Holds one fork of a four-fork attachment and slides it sideways. Sizes in mm, from midway between two guide bars.

- Bars: 60 in diameter, at ±230 high, in bronze bushes 70 outside and 110 long. These end flush with the carrier on the next fork's side, and stand out on the other.
- Fork: shank 80 wide, its back 70 ahead, held by M16 screws at ±90 and ±175 high.
- Worst load: 1,250 kg, 600 ahead of the fork's face, which is 120 ahead of the bars.
- Its cylinder rod ends 25 behind the bars, 140 high, with an M16 thread.
- Other cylinders lie across its path, also 25 behind: barrels of 50 at -55 and -140 high, and a rod of 25 at +55.
- Hoses hang 63 behind the bars.
- The next fork closes to 90, middle to middle. Its carrier has a hole of 25 in line with the rod, which takes the head of the rod's screw.
- Greased by hand; 200 a year.

The load pulls on one bar and pushes on the other: 12.3 kN x 720 / 460 = 19 kN each. With the weight, a bush sees about 3 MPa, which greased bronze carries easily.

The carrier is one piece of S355, 80 mm thick like the fork is wide, leaving 10 mm to its neighbour. It is flame cut. Then the fork's seat is milled and tapped, and both 70 mm bush bores are made in one set-up, because bores out of line would jam on the bars.

A notch in the back, from -168 to +105 mm high, lets the other cylinders pass. It leaves 3 mm below the lowest barrel and 15 mm in front. The remaining section is 55 x 80 mm. Bending is worst at the notch's lower end, 398 mm below the upper bar: 19.25 kN x 398 mm = 7.7 kN·m, which the carrier shares with the fork's shank. Even alone the carrier would see only 190 MPa, and S355 this thick yields at 325 MPa.

The rod's screw passes a 17.5 mm hole above the notch. Grease ways run in from the top and bottom ends to the bushes.

The part in CadQuery (millimetres):

```python
"""Inner carrier."""

import cadquery as cq

SIDES = (-1, 1)
PITCH = {3: 0.5, 4: 0.7, 5: 0.8, 6: 1, 8: 1.25, 10: 1.5, 12: 1.75, 16: 2, 20: 2.5, 24: 3}  # ISO 261 coarse
CLEAR = {3: 3.4, 4: 4.5, 5: 5.5, 6: 6.6, 8: 9, 10: 11, 12: 13.5, 16: 17.5, 20: 22}  # ISO 273 medium
NIPPLE, NIPPLE_THREAD, GREASE_WAY = 6, 8, 5  # grease nipples DIN 71412 A M6
GUIDE_X = 2515
GUIDE_Z = 230
LINER_D = 70
CARRIER_HALF = GUIDE_Z + 58
ROD_X = 2490
INNER_ROD_Z = 140
FORK_W = 80
FORK_BACK = 2585
FORK_SCREWS = (-175, -90, 90, 175)


def tap(body, plane, points, d, depth):
    """Blind threads, with their core holes three pitches deeper."""
    return (
        body.copyWorkplane(plane)
        .pushPoints(points)
        .circle(d / 2)
        .cutBlind(-depth)
        .pushPoints(points)
        .circle((d - PITCH[d]) / 2)
        .cutBlind(-(depth + 3 * PITCH[d]))
    )


notch_top = INNER_ROD_Z - 35

face, end, back = FORK_BACK - GUIDE_X, CARRIER_HALF, -58
part = (
    cq.Workplane("XY", origin=(0, 0, -FORK_W / 2))
    .polyline([
        (face, -end), (face, end), (back, end), (back, notch_top),
        (15, notch_top), (15, -INNER_ROD_Z - 28), (back, -INNER_ROD_Z - 28), (back, -end),
    ])
    .close()
    .pushPoints([(0, s * GUIDE_Z) for s in SIDES])
    .circle(LINER_D / 2)
    .pushPoints([(ROD_X - GUIDE_X, INNER_ROD_Z)])
    .circle(CLEAR[16] / 2)
    .extrude(FORK_W)
)
part = part.edges("|Z and <X and (<Y or >Y)").fillet(50)
part = part.edges("|Z").edges(cq.selectors.BoxSelector((14, -end, -1), (16, end, 1))).fillet(15)

part = tap(part, cq.Workplane("YZ", origin=(face, 0, 0)), [(z, 0) for z in FORK_SCREWS], 16, 30)
for s in SIDES:
    part = (
        part.copyWorkplane(cq.Workplane("XZ", origin=(0, s * end, 0)))
        .circle(NIPPLE / 2)
        .cutBlind(s * NIPPLE_THREAD)
        .copyWorkplane(cq.Workplane("XZ", origin=(0, s * end, 0)))
        .circle(GREASE_WAY / 2)
        .cutBlind(s * (end - GUIDE_Z))
    )

result = part
```
